Three ring magnets and four steel yokes, stacked with like poles facing, are held together by this part at the heart of an air cylinder's piston. From the stack's middle, yokes of 8.1 mm bore and magnets of 8.2 mm reach 19.1 mm each way, then a piston end of 8 mm bore with an O-ring at 19.1 to 21.1 mm, then at 30.7 mm the face of a clamping nut with an M6 thread 10 mm deep, tightened to 1.5 N m. Air pressure adds up to 965 N of pull at proof, and the part must not short-circuit the magnets; 3,000 are made a year.

A plain steel shaft would carry flux from yoke to yoke, so this one is austenitic 303, which also turns well. The body is ground to 7.95 mm, a close fit in the piston ends and a smooth seat for their O-rings.

The body is 57 mm long, so its shoulders lie 2.2 mm inside each nut's face. The nuts therefore clamp the stack and never the shoulders. At 78 mm overall, the threads enter the nuts by 8.3 mm without bottoming.

The weakest section is the 4.6 mm thread relief, 16.6 mm². Clamping gives about 1.5 / (0.2 × 0.006) = 1,250 N. Even with the full 965 N added, the stress is 133 MPa. Both ends are alike, so one turning program makes them.

CAD program (CadQuery, mm):

```python
"""Piston shaft."""

import cadquery as cq

EDGE = 0.5  # chamfer on outer edges and lead-ins
FIT = 0.05  # play of a locating fit, taken off the shaft
PISTON_END_BORE = 8
SHAFT_D, SHAFT_L, SHAFT_BODY_L = PISTON_END_BORE - FIT, 78, 57
SHAFT_THREAD_D = 6
SHAFT_RELIEF_D = 4.6
SHAFT_RELIEF_W = 2
SHAFT_EDGE = 0.7

shoulder, end = SHAFT_BODY_L / 2, SHAFT_L / 2

body = cq.Workplane("XY").cylinder(SHAFT_BODY_L, SHAFT_D / 2).edges("%CIRCLE").chamfer(EDGE)

threaded_end = (
    cq.Workplane("XY", origin=(0, 0, shoulder))
    .circle(SHAFT_RELIEF_D / 2)
    .extrude(SHAFT_RELIEF_W)
    .faces(">Z")
    .workplane()
    .circle(SHAFT_THREAD_D / 2)
    .extrude(end - shoulder - SHAFT_RELIEF_W)
    .faces(">Z")
    .edges()
    .chamfer(SHAFT_EDGE)
)

result = body.union(threaded_end).union(threaded_end.mirror("XY"))
```
